A stop is clamped at any angle round a spindle head by an M5 screw. This part sits in the head's T-groove and takes the screw. All radii are from the spindle's axis.

- Groove: 11 mm wide inside, from radius 36.5 to 43 mm. Two lips cover it, leaving a mouth 5.5 mm wide in the middle.
- Way in: lengthwise along the spindle, through a curved window from radius 36.5 to 43.5 mm. The window keeps its full width over 20 degrees and has round ends.
- Stop: two lugs reach in to radius 40 mm, with a parallel gap of 15.2 mm between them. They push this part along when the screw is slack.
- Screw: M5, pointing at the axis, its tip at radius 37 mm when tight.
- Pull: 0.7 kN, which holds the stop against 6.2 N m.
- It must not turn with the screw.
- Coolant and grit; the stops are reset often.
- 600 a year, two in each fixture.

The screw must draw this nut up under two narrow lips, so its top follows their curve: it is a 20 degree piece of a ring with an outer radius of 43 mm. A flat top would touch the lips only in places.

It is 10 mm wide in the 11 mm groove and reaches 2.25 mm under each lip. Over its 15 mm length the pressure is 700 N / (2 x 2.25 x 15 mm²) = 10 MPa. Being longer than the groove is wide, it can't turn with the screw.

Its 5 mm thickness gives the M5 thread one diameter of length, and the screw's tip comes 1 mm out below. At 5 mm it also passes the 7 mm window, and its 20 degrees match the window's full-width part. Across its ends it measures 14.9 mm, which leaves 0.3 mm in the gap between the lugs.

It is milled from 42CrMo4, which suits a short thread that is often retightened, then tapped and blackened.

The model, in build123d:

```python
"""Dog nut."""

from math import cos, radians, sin
from build123d import *

M5 = 5
TEE_OUT = 43
NUT_T, NUT_W, NUT_ANGLE = 5, 10, 20


def polar(r, angle):
    return r * cos(radians(angle)), r * sin(radians(angle))


def sector(inner, outer, angle):
    with BuildSketch() as section:
        with BuildLine():
            rim = ThreePointArc(polar(outer, -angle / 2), (outer, 0), polar(outer, angle / 2))
            seat = ThreePointArc(polar(inner, angle / 2), (inner, 0), polar(inner, -angle / 2))
            Line(rim @ 1, seat @ 0)
            Line(seat @ 1, rim @ 0)
        make_face()
    return section.sketch


with BuildPart() as nut:
    extrude(sector(TEE_OUT - NUT_T, TEE_OUT, NUT_ANGLE), NUT_W / 2, both=True)
    with Locations(Plane.YZ.offset(TEE_OUT)):
        Hole(M5 / 2)

result = nut.part
```
